At one front corner of a robot, a lid of thin sheet is fixed to an upright plate. This part joins the two and lifts off with the lid. Datum: the plate's lower hole, at its inner face; x forward, y inward.
- Plate: 5 mm thick, with two holes for M5 screws, driven from outside, the second 36 mm above the first. Its rear edge is at x = -10.
- Sheet: inner face upright at x = 17.5, up to 10.5 mm above the datum; higher up it rolls back at 136.5 mm radius.
- An M4 screw comes through the sheet from ahead at y = 30, level with the datum.
- A rubber trim covers the sheet's edge from y = 0 to 12 and stands 3 mm inside it.
- A tube's grommet begins 12 mm below the datum.
- The flat side of a gearbox stands at y = 38.1 and reaches 30 mm above the datum.
- Load: 100 N downward at the M4 screw. One needed, plus a mirrored one.

Threads at right angles and a step round the trim make this a small milled block of 6061. Its front face meets the sheet only beyond the trim, from about y = 19 inward. Over the trim it steps back 4 mm, which leaves 1 mm for the rubber.

The front block is 20 mm high: 10 mm up, where the sheet is still flat, and 10 mm down, 2 mm above the grommet. One screw into the plate would let it turn, since the load acts 17.5 mm ahead of it. So an ear rises to 44 mm and takes the second screw. It is only 15 mm deep, because the sheet and its trim roll back over it. The pair then resists 100 x 0.0175 = 1.75 N m with about 50 N each. With its half of the load itself, each screw takes about 70 N across. The load also hangs 30 mm in from the plate: 100 x 0.03 = 3 N m, which pulls the upper screw, 46 mm above the block's lower edge, with about 65 N. Both are little for an M5 screw.

The M5 threads are 13 mm deep, more than twice their diameter, because those screws come out each time the lid does. The M4 thread is 10 mm deep.

The part in CadQuery (millimetres):

```python
"""Shell tab. Carries the shell's nose from the corner post, stepped round the trim; hand -1 is this one, with y inward, and hand 1 the mirrored one."""

import cadquery as cq

PITCH = {3: 0.5, 4: 0.7, 5: 0.8, 6: 1, 8: 1.25, 10: 1.5}  # ISO 261 coarse threads
HALF_W = 254
TAB_X, TAB_Y, TAB_H, TAB_IN, TAB_PAD, TAB_EAR = 314, 224, 20, 217, 22, 15
TAB_SCREW_X, TAB_SCREWS = 322, 36
SHELL_T = 1.5
SHELL_NOSE_X = 341
TRIM_WALL = 3

TAB_FACE = SHELL_NOSE_X - SHELL_T - TAB_SCREW_X
TAB_TAP = 10
EAR_TOP = TAB_SCREWS + TAB_H / 2 - 2


def tapped(plane, at, d, deep):
    """The room of a blind thread from at down the plane's y, with the drilled hole that runs on under it."""
    core, floor = (d - PITCH[d]) / 2, deep + 3 * PITCH[d]
    return (
        cq.Workplane(plane, origin=at)
        .polyline([(0, 0), (d / 2, 0), (d / 2, -deep), (core, -deep), (core, -floor), (0, -floor - 0.6 * core)])
        .close()
        .revolve(360, (0, 0), (0, 1))
    )


hand = -1

step, back, inner = TAB_FACE - TRIM_WALL - 1, TAB_X - TAB_SCREW_X, TAB_IN - HALF_W
tab = (
    cq.Workplane("XY")
    .polyline([(back, inner), (TAB_FACE, inner), (TAB_FACE, inner + TAB_PAD - 4), (step, inner + TAB_PAD), (step, 0), (back, 0)])
    .close()
    .extrude(TAB_H / 2, both=True)
    .edges(cq.selectors.NearestToPointSelector((step, inner + TAB_PAD, 0)))
    .fillet(5)
)
tab = tab.union(cq.Workplane("XY", origin=(back, inner, 0)).box(TAB_EAR, -inner, EAR_TOP, centered=False))
for z in (0, TAB_SCREWS):
    tab = tab.cut(tapped("XY", (0, 0, z), 5, TAB_TAP + 3))
tab = tab.cut(tapped("YX", (TAB_FACE, TAB_Y - HALF_W, 0), 4, TAB_TAP))
if hand < 0:
    tab = tab.mirror("XZ")

result = tab
```
